Where a cover strip enters a linear module's carriage, this part encloses the strip's guide and presses a felt wiper on the strip. Measure from the carriage's end face, the centre plane and the frame's underside.
- Carriage: 64 wide, M3 threads at (±27, 75.3), 9 mm deep.
- Guide: 22.3 long, 40.6 wide, from 70.9 to 81.3 high. Between its cheeks, which stand 36.6 apart, its top is at 74.2 just behind the felt. It has no screws and must be kept from lifting.
- Felt: 3 thick, 36 wide, 6 high when free. It stands on the strip at height 70.1, between the guide's cheeks, from 19.8 to 22.8 in front of the carriage, and needs 1 mm of squeeze.
- Frame: ridge 46 wide and 70.4 high, shoulders at 66. No contact.
- Length up to 28; a tooling plate lies at height 85.
- Chips strike the front.
- 3,000 a year.

Pocket, ledge and screw wells come out of one mould, so the cap is injection moulded. PA6-GF30 stands up to chips and screw clamping.

It is 25 mm long: the guide and felt fill 22.8 mm and the front wall is 2.2 mm. The pocket is 41.4 mm wide at its mouth, and its roof stays within 0.5 mm of the guide, which can't lift out. A ledge inside the front wall has its underside at 75.1 mm, 1 mm below the top of the free felt. A 1 mm ramp on the ledge rides up on the felt as the cap slides on, so it squeezes the felt without tearing it.

The skirts clear the ridge by 0.7 mm a side and the shoulders by 1 mm. The top, at 84 mm, stays under the tooling plate. Screw heads lie deep in 7 mm wells on 4 mm of material. Cores from the back thin the sides.

CAD program (build123d, mm):

```python
"""Carriage cap."""

from build123d import *

AXIS_Z = 50
LEAD_IN = 0.5
DRAFT, ROOT_R = 0.6, 0.6  # mouldings
CLEARANCE = {2: 2.4, 3: 3.4, 4: 4.5, 5: 5.5}  # ISO 273, medium
CORNER_R = 1
DIE_R = 0.4
STRIP_Z = 70
BODY_W = 64  # carriage and cap
SKIRT_Z = 67
TUNNEL_W, TUNNEL_Z = 47.4, 70.9  # clears the frame's ridge
CHANNEL_Z = 75.2
SMALL_SCREW = 3
STRIP_T = 0.1
CAP_L, CAP_TOP, CAP_CHAMFER, CAP_BORE = 25, 84, 2, 7
COVER_SCREW = (27, 75.3)  # y, z
CAP_WALL, CAP_ROOM_W, CAP_SEAT = 2.2, 41.4, 4
CAP_CORES = [(27.8, 66.4, 4.6, 8, 22), (21.5, 80.3, 4.6, 2.6, 21), (25.5, 80, 8, 2.6, 2.5)]  # y, z, width, height, depth
FELT_T, FELT_H, FELT_SQUEEZE = 3, 6, 1
LEDGE_W, LEDGE_T = 35, 1.6  # presses the felt on the strip
SIDES = (-1, 1)
STANDING = (Align.CENTER, Align.MIN)


def both_sides(half):
    """A symmetric outline from its right half, listed upward."""
    return [*half, *[(-y, z) for y, z in reversed(half)]]


def facing_x(way, x, y=0, z=AXIS_Z):
    """A place whose z axis points along the travel, with its y axis up."""
    return Location(Plane((x, y, z), x_dir=(0, way, 0), z_dir=(way, 0, 0)))


def pairs(way, x, *spots):
    """Left and right places on an end face."""
    return [facing_x(way, x, side * y, z) for y, z in spots for side in SIDES]


def cored_out(cores):
    """Drafted hollows from a cover's back face, left and right."""
    with BuildPart() as hollows:
        for y, z, width, height, depth in cores:
            with BuildSketch(Plane.YZ):
                with Locations((-y, z), (y, z)):
                    RectangleRounded(width, height, 2 * DIE_R)
            extrude(amount=depth, taper=DRAFT)
    return hollows.part


def felt_ledge():
    """Stands on the inside of the cap's front wall; its ramp rides up on the felt as the cap goes on."""
    with BuildPart() as ledge:
        with BuildSketch(Plane.YZ.offset(CAP_L - CAP_WALL)):
            with Locations((0, STRIP_Z + STRIP_T + FELT_H - FELT_SQUEEZE)):
                Rectangle(LEDGE_W, LEDGE_T, align=STANDING)
        extrude(amount=-FELT_T - FELT_SQUEEZE, taper=DRAFT)
        chamfer(ledge.edges().group_by(Axis.X)[0].sort_by(Axis.Z)[0], FELT_SQUEEZE)
    return ledge.part


def cap_room():
    """The cap's pocket for the guide and the felt, open to the back and below."""
    with BuildPart() as room:
        with BuildSketch(Plane.YZ):
            with Locations((0, SKIRT_Z)):
                RectangleRounded(CAP_ROOM_W, CAP_TOP - CAP_WALL - SKIRT_Z, CORNER_R, align=STANDING)
        extrude(amount=CAP_L - CAP_WALL, taper=DRAFT)
        fillet(room.faces().sort_by(Axis.X)[-1].edges(), ROOT_R)
        add(felt_ledge(), mode=Mode.SUBTRACT)
    return room.part


with BuildPart() as cap:
    with BuildSketch(Plane.YZ) as outline:
        Polygon(*both_sides([(TUNNEL_W / 2, TUNNEL_Z), (TUNNEL_W / 2, SKIRT_Z), (BODY_W / 2, SKIRT_Z), (BODY_W / 2, CAP_TOP)]), align=None)
        chamfer(outline.vertices().group_by(Axis.Y)[-1], CAP_CHAMFER)
        fillet([corner for corner in outline.vertices() if corner.Y < CHANNEL_Z], CORNER_R)
    extrude(amount=CAP_L, taper=DRAFT)
    fillet(cap.faces().sort_by(Axis.X)[-1].edges(), LEAD_IN)
    add(cap_room(), mode=Mode.SUBTRACT)
    add(cored_out(CAP_CORES), mode=Mode.SUBTRACT)
    with BuildSketch(*[Plane(place) for place in pairs(-1, CAP_L, COVER_SCREW)]):
        Circle(CAP_BORE / 2)
    extrude(amount=CAP_L - CAP_SEAT, taper=DRAFT, mode=Mode.SUBTRACT)
    with Locations(*pairs(1, CAP_SEAT, COVER_SCREW)):
        Hole(CLEARANCE[SMALL_SCREW] / 2)

result = cap.part
```
